- Last gear of a robot's forearm-roll drive, 1,000 a year.
- Datum: the shaft's shoulder, 100 mm across; distances run away from it. A 100 × 120 mm shim round the shoulder ends flush with it and must be pressed against a bearing ring.
- Shaft seat: 95.09 mm diameter, ending at 38.5 mm, bored 44 mm inside. Its key is 14 × 9 × 32 mm, sunk 5.5 mm, centred at 19.5 mm.
- A lock nut, 120 mm across and 16 mm thick, clamps the wheel to the shoulder.
- Pinion: 18 teeth, module 3, 20°, at 133.5 mm centre distance, face from 2.5 to 50.5 mm. Backlash 0.12 mm, shared equally.
- Ratio: 3.9 to 4.0.
- Room: a 223 mm bore. Another wheel sweeps past the nut at 57.5 mm.
- Torque: 1,020 N m steady, 2,500 N m peak, both ways. Runs in oil.

The centre distance and module leave 89 teeth in all, so this wheel has 71, a ratio of 3.94. Its 219 mm tip circle clears the bore by 2 mm all round.

Peak torque puts 2,500 / 0.1065 = 23.5 kN on the teeth. They are 46 mm wide, just inside the pinion's face, and are hobbed in 16MnCr5, case-hardened and ground. Each tooth is thinned by half the backlash.

The 95 mm bore is shrunk on with 0.09 mm of grip. That presses at about 63 MPa and holds roughly 4,000 N m at 0.12 friction. The key mainly sets the position while the wheel cools, and its way is broached right through.

The nut sits in a recess 140 mm across and 10 mm deep. It seats at 39.5 mm, just past the end of the shaft seat, so it clamps the wheel, and it ends 2 mm short of the passing wheel. A 116 mm hub bears on the shoulder and the shim.

CAD program (build123d, mm):

```python
"""Roll wheel. The shaft's shoulder, from which the brief measures, lies at z = 365.5; z runs away from it."""

import math
from collections import namedtuple
from build123d import *

SHIM = 0.5  # nominal; picked from 0.1 to 1 to preload a pair of taper roller bearings
SIDES = {"+X": (1, 0, 0), "-X": (-1, 0, 0), "+Y": (0, 1, 0), "-Y": (0, -1, 0), "+Z": (0, 0, 1), "-Z": (0, 0, -1)}


def across(axis, level):
    return {"X": Plane.YZ.offset(level), "Y": Plane.XZ.offset(-level), "Z": Plane.XY.offset(level)}[axis[-1]]


def spot(axis, level, at=(0, 0)):
    return across(axis, level).from_local_coords(at)


def facing(side, level, at=(0, 0), x=None):
    """A place on that level whose z points to the side."""
    return Plane(spot(side, level, at), x_dir=SIDES.get(x, x) or across(side, 0).x_dir, z_dir=SIDES[side]).location


def polar(r, angle, at=(0, 0)):
    return at[0] + r * math.cos(math.radians(angle)), at[1] + r * math.sin(math.radians(angle))


def polygon(points, r=0):
    with BuildSketch() as sketch:
        with BuildLine():
            Polyline(*points, close=True)
        make_face()
        if r:
            fillet(sketch.vertices(), r)
    return sketch.face()


def oblong(u0, u1, v0, v1, r=0):
    return polygon([(u0, v0), (u1, v0), (u1, v1), (u0, v1)], r)


def slab(axis, outline, low, high, rounds=(0, 0), to=None):
    """An outline extruded along an axis, or drafted to another, with the edges of its low and high end rounded."""
    with BuildPart() as part:
        if to:
            loft([across(axis, low) * outline, across(axis, high) * to], ruled=True)
        else:
            extrude(across(axis, low) * outline, high - low, dir=SIDES["+" + axis])
        for end, r in zip((0, -1), rounds):
            if r:
                fillet(part.faces().sort_by(getattr(Axis, axis))[end].edges(), r)
    return part.part


def turned(axis, profile, at=(0, 0), r=0):
    """A profile of (radius, level) revolved about an axis, with its corners rounded by r or by their own third number."""
    with BuildSketch() as sketch:
        add(polygon([p[:2] for p in profile]))
        for p in profile:
            if p[0] and (radius := p[2] if len(p) > 2 else r):
                fillet(sketch.vertices().sort_by_distance((*p[:2], 0))[0], radius)
    place = facing("+" + axis, 0, at, x=-across(axis, 0).x_dir - across(axis, 0).y_dir)
    return Solid.revolve(place * Plane.XZ.location * sketch.face(), 360, Axis(spot(axis, 0, at), SIDES["+" + axis]))


def gear_outline(module, teeth, thinned):
    """Involute teeth of 20 degrees, one of them on +x."""
    pitch_r = module * teeth / 2
    base_r, root_r, tip_r = pitch_r * math.cos(math.radians(20)), pitch_r - 1.25 * module, pitch_r + module

    def half(r):
        roll = [math.acos(min(base_r / v, 1)) for v in (pitch_r, r)]
        return math.degrees((math.pi * module / 2 - thinned) / (2 * pitch_r) + math.tan(roll[0]) - roll[0] - math.tan(roll[1]) + roll[1])

    start = max(base_r, root_r)
    flank = [start + (tip_r - start) * (k / 4) ** 1.5 for k in range(5)]
    arcs = [flank[::2]] if teeth > 60 else [flank[:3], flank[2:]]
    edges = []
    for k in range(teeth):
        middle = 360 * k / teeth
        for way in (-1, 1):
            edges += [Edge.make_three_point_arc(*[polar(r, middle + way * half(r)) for r in arc]) for arc in arcs]
            if root_r < base_r:
                edges.append(Edge.make_line(*[polar(r, middle + way * half(r)) for r in (root_r, base_r)]))
        edges.append(Edge.make_three_point_arc(*[polar(tip_r, middle + way * half(tip_r)) for way in (-1, 0, 1)]))
        edges.append(Edge.make_line(polar(root_r, middle + half(root_r)), polar(root_r, middle + 360 / teeth - half(root_r))))
    return Wire(edges)


def tooth_gaps(module, teeth, low, high, thinned):
    """What hob and grinding wheel take from a blank between two levels of z."""
    return slab("Z", Face(Wire.make_circle(module * (teeth / 2 + 3)), [gear_outline(module, teeth, thinned)]), low, high)


Stage = namedtuple("Stage", "module pinion wheel toward backlash")  # toward: the way from the wheel to its pinion; each of the two is thinned by half the backlash
ROLL_STAGES = [Stage(3, 18, 71, 5, 0.12), Stage(2, 17, 89, 37, 0.1), Stage(1, 40, 112, -80, 0.1)]  # from the joint to the motor, 57.8:1
Bearing = namedtuple("Bearing", "bore outer width cup cone roller rollers lean grams")
BEARINGS = {"30204": Bearing(20, 47, 15.25, 12, 14, 6.3, 14, 11.067, 120), "32920": Bearing(100, 140, 25, 20, 25, 9.5, 32, 11, 1150), "32924": Bearing(120, 165, 29, 23, 29, 11, 34, 11, 1800)}
REAR_CUP = -340
Shaft = namedtuple("Shaft", "start outer inner grooves cone", defaults=((), (), ()))  # outer and inner: (diameter, up to z); grooves: (diameter, from, to, corner radius if any); cone: at the start, (diameter, length)
Teeth = namedtuple("Teeth", "module count low high thinned")
Key = namedtuple("Key", "width height length sunk hub")  # DIN 6885 A: depth in the shaft and in the hub
KEYS = {"5x5x14": Key(5, 5, 14, 3, 2.3), "8x7x14": Key(8, 7, 14, 4, 3.3), "8x7x32": Key(8, 7, 32, 4, 3.3), "10x8x32": Key(10, 8, 32, 5, 3.3), "14x9x32": Key(14, 9, 32, 5.5, 3.8)}
Keyway = namedtuple("Keyway", "key d middle")
EDGE = 0.5  # chamfer of turned edges


def contour(start, steps, way, cone=()):
    """(radius, z) along an outside (way 1) or a bore (way -1), with its edges broken; a slight step is a lead-in cone."""
    points, radii = [], [d / 2 for d, _ in steps]
    for k, (r, low, high) in enumerate(zip(radii, [start, *(z for _, z in steps)], (z for _, z in steps))):
        before, after = [way * (r - radii[n]) if 0 <= n < len(radii) else 2 * EDGE for n in (k - 1, k + 1)]
        points += [(r - way * EDGE, low), (r, low + EDGE)] if r and before > EDGE else [(r, low + 2 * (0 < before <= EDGE))]
        points += [(r, high - EDGE), (r - way * EDGE, high)] if r and after > EDGE else [(r, high - 2 * (0 < after <= EDGE))]
    return [(cone[0] / 2, start), (radii[0], start + cone[1]), *points[2:]] if cone else points


def wheel_teeth(stage, low, high):
    return Teeth(stage.module, stage.wheel, low, high, stage.backlash / 2)


def tip(teeth):
    return teeth.module * (teeth.count + 2)


ROLL_WHEEL_TEETH = wheel_teeth(ROLL_STAGES[0], 369, 415)
SPINDLE_KEY = Keyway(KEYS["14x9x32"], 95, 385)
SPINDLE_SHOULDER = BEARINGS["32920"].width - REAR_CUP + SHIM  # the nut clamps the wheel to it, and the shim under the wheel sets the bearings' preload
LOCK_NUT_SEAT = 405
ROLL_WHEEL = Shaft(SPINDLE_SHOULDER, [(116, 369), (tip(ROLL_WHEEL_TEETH), 415)], [(95, LOCK_NUT_SEAT), (140, 415)])
shaft = ROLL_WHEEL
teeth = ROLL_WHEEL_TEETH
seat = None
hub = SPINDLE_KEY

bore = shaft.inner or [(0, shaft.outer[-1][1])]
with BuildPart() as part:
    add(turned("Z", contour(shaft.start, shaft.outer, 1, shaft.cone) + contour(shaft.start, bore, -1)[::-1]))
    for d, low, high, *corner in shaft.grooves:
        add(turned("Z", [(d / 2, low, *corner), (d, low), (d, high), (d / 2, high, *corner)]), mode=Mode.SUBTRACT)
    if teeth:
        add(tooth_gaps(*teeth), mode=Mode.SUBTRACT)
    if seat:
        with BuildSketch(across("X", seat.d / 2 - seat.key.sunk)):
            with Locations((0, seat.middle)):
                SlotOverall(seat.key.length, seat.key.width, rotation=90)
        extrude(amount=seat.key.height, mode=Mode.SUBTRACT)
    if hub:
        add(slab("Z", oblong(0, hub.d / 2 + hub.key.hub, -hub.key.width / 2, hub.key.width / 2), shaft.start, shaft.outer[-1][1]), mode=Mode.SUBTRACT)

result = part.part
```
